Between a delivery robot's base and the cabin above it lies this level floor, which carries about 300 N of cabin and goods. Measured from the robot's centre, it rests on four M6 posts 152 mm ahead and behind, 174 mm to each side, and steadies two M6 spring posts 65 mm behind, 127 mm to each side. The cabin's four M6 posts stand on it at 125 and 150 mm. On top it also takes a lidar with M3 threads in a 50 mm square, 132 mm ahead, and a harness tube with a 32 mm neck, 94 mm behind and 132 mm to the right. M4 screws from above hold covers at 25/192, 205/75 and 85/95 mm, in all four quarters. The covers leave 498 × 446 mm inside, where their ends bulge at a radius of 514 mm, their sides at 694 mm, and their corners are rounded at 144 mm. A circuit board of 74 × 104 mm under the centre must stay within reach. Yearly need: 2,000.

The cabin's posts stand only 36 mm from the posts below, so a flat plate is enough. Each passes on 75 N, which bends the plate with 75 × 36 = 2,700 N mm. If a strip just 50 mm wide took it all, 4 mm thickness would give 2,700 / 133 = 20 MPa.

I choose 6061-T6 aluminium, laser-cut. Steel would weigh nearly three times as much. Four millimetres also hold more than five turns of an M4 thread, so the cover screws need no nuts that nobody could reach.

The outline is 486 × 434 mm and leaves about 6 mm to the covers all round. M6 screws pass through 6.6 mm holes, and the harness tube's neck through 32.6 mm. A window of 130 × 100 mm, centred 20 mm ahead, lets the lidar's lead pass down and, with cabin and lining off, a hand reach the board.

CAD program (CadQuery, mm):

```python
"""Deck. The origin is the robot's centre, at the plate's underside; x points to the rear, y to the right and z up."""

import math
import cadquery as cq

CLEAR = {2: 2.4, 3: 3.4, 4: 4.5, 5: 5.5, 6: 6.6}  # ISO 273 clearance holes
PLATE = 4  # aluminium
BASE_PLAN = (255, 229, 520, 700, 150)
COVER_SCREWS = [(end * x, side * y) for end in (-1, 1) for x, y in ((25, 192), (205, 75)) for side in (-1, 1)]  # a hexagon key reaches them in the gap under the cabin
LINING_SCREWS = [(x, y) for x in (-85, 85) for y in (-95, 95)]
SLOT_POSTS = [(x, y) for x in (-125, 125) for y in (-150, 150)]
DECK_POST_X, DECK_POST_Y = 152, 174
DECK_POSTS = [(i * DECK_POST_X, j * DECK_POST_Y) for i in (-1, 1) for j in (-1, 1)]
DUCT_AT = (94, 132)
DUCT_NECK = 32
GUIDE_X = 65
TYRE_W = 46
TRACK = 370
AXLE_SHOULDER = 20
CARRIER_W = 30
CARRIER_Y = (TRACK - TYRE_W - CARRIER_W) / 2 - AXLE_SHOULDER
GUIDES = [(GUIDE_X, y) for y in (-CARRIER_Y, CARRIER_Y)]
LIDAR_X = -132
LIDAR_HOLES = 50


def grid(centre, along_x, along_y):
    return [(centre[0] + i * along_x / 2, centre[1] + j * along_y / 2) for i in (-1, 1) for j in (-1, 1)]


def plan_arcs(plan):
    """The eight tangent arcs of a rounded square with bulging sides: centre, radius, from and to."""
    half_l, half_w, end_r, side_r, corner_r = plan
    end, side = (half_l - end_r, 0), (0, half_w - side_r)
    span, to_end, to_side = math.dist(end, side), end_r - corner_r, side_r - corner_r
    swing = math.acos((span**2 + to_end**2 - to_side**2) / (2 * span * to_end))
    first = math.atan2(side[1] - end[1], side[0] - end[0]) + swing
    corner = (end[0] + to_end * math.cos(first), end[1] + to_end * math.sin(first))
    second = math.atan2(corner[1] - side[1], corner[0] - side[0])
    arcs = [
        (end, end_r, -first, first),
        (corner, corner_r, first, second),
        (side, side_r, second, math.pi - second),
        ((-corner[0], corner[1]), corner_r, math.pi - second, math.pi - first),
    ]
    return arcs + [((-x, -y), radius, start + math.pi, stop + math.pi) for (x, y), radius, start, stop in arcs]


def plan_outline(plan, offset):
    def point(centre, radius, angle):
        return (centre[0] + (radius + offset) * math.cos(angle), centre[1] + (radius + offset) * math.sin(angle))

    arcs = plan_arcs(plan)
    outline = cq.Workplane("XY").moveTo(*point(*arcs[0][:3]))
    for centre, radius, start, stop in arcs:
        outline = outline.threePointArc(point(centre, radius, (start + stop) / 2), point(centre, radius, stop))
    return outline.close()


# hand hole over the control board; the lidar's lead passes too
hand_hole = (
    cq.Workplane("XY")
    .box(130, 100, PLATE, centered=(True, True, False))
    .edges("|Z")
    .fillet(20)
    .translate((-20, 0, 0))
)

deck = (
    plan_outline(BASE_PLAN, -12)
    .extrude(PLATE)
    .faces(">Z")
    .workplane(origin=(0, 0, PLATE))
    .pushPoints(DECK_POSTS + GUIDES + SLOT_POSTS)
    .hole(CLEAR[6])
    .pushPoints(COVER_SCREWS + LINING_SCREWS)
    .hole(4)
    .pushPoints(grid((LIDAR_X, 0), LIDAR_HOLES, LIDAR_HOLES))
    .hole(CLEAR[3])
    .pushPoints([DUCT_AT])
    .hole(DUCT_NECK + 0.6)
    .cut(hand_hole)
)

result = deck
```
